- Purpose: end the upward travel of a robot's sprung wheel softly, before its tyre touches the cover above.
- It sits on an upright 8 mm steel rod, under a flat deck. Datum: the deck's underside.
- The top of the rising part, a 15 mm round bushing on the same rod, is 42 mm below the datum at rest.
- Free travel is 9 mm. At 12 mm the tyre is 1 mm from the cover, and the travel must end there.
- A coil spring with an inside diameter of 15.8 mm surrounds the rod over the whole length.
- Load: about 15 N on each stop when the loaded robot stands on its driven wheels alone.
- It must stay up against the deck without help.
- Volume: 8,000 a year.

The stop has to fit between an 8 mm rod and a 15.8 mm spring, which makes it a sleeve. Its length follows from the travel: 42 mm less 9 mm free leaves 33 mm. It is then squeezed by 3 mm at the end, or 9%.

EPDM rubber takes that without damage. With a section of 111 mm² and a modulus of about 3.5 MPa, 3 mm of squeeze gives 3.5 × 111 × 3 / 33 = 35 N, over twice the 15 N asked. So the travel ends before the tyre reaches the cover.

The outside is 14 mm. Squeezed, it swells to about 14.8 mm and still clears the spring by 0.5 mm all round. The bore is 7.4 mm, so a sleeve of exact size grips the rod by 0.6 mm and stays where it is pushed. Extruded rubber tube of this size holds its bore only to about ±0.4 mm: with a bore of 7.8 mm some sleeves would be up to 0.2 mm loose and slide down, but at 7.4 mm the widest still grips by 0.2 mm.

Cutting it from extruded tube needs no mould.

The part in build123d (millimetres):

```python
"""Bump stop. Its lower end is at z = 0; its top, at z = 33, meets the deck's underside."""

from build123d import *

DECK_Z = 131
ROD_D = 8
CARRIER_Z = 44
BUSHING_L = 45
BUMP = 12
STOP_D = 14
STOP_GRIP = 0.6  # extruded tube varies by 0.4, and the widest bore must still grip the rod
SPRING_L = DECK_Z - CARRIER_Z - BUSHING_L
BUMP_GIVE = 3  # the rubber is squeezed so far at the top of the travel, and keeps the tyre off the cover
BUMP_STOP_L = SPRING_L - BUMP + BUMP_GIVE
outer = STOP_D
inner = ROD_D - STOP_GRIP
length = BUMP_STOP_L

with BuildPart() as tube:
    with BuildSketch():
        Circle(outer / 2)
        Circle(inner / 2, mode=Mode.SUBTRACT)
    extrude(amount=length)

result = tube.part
```
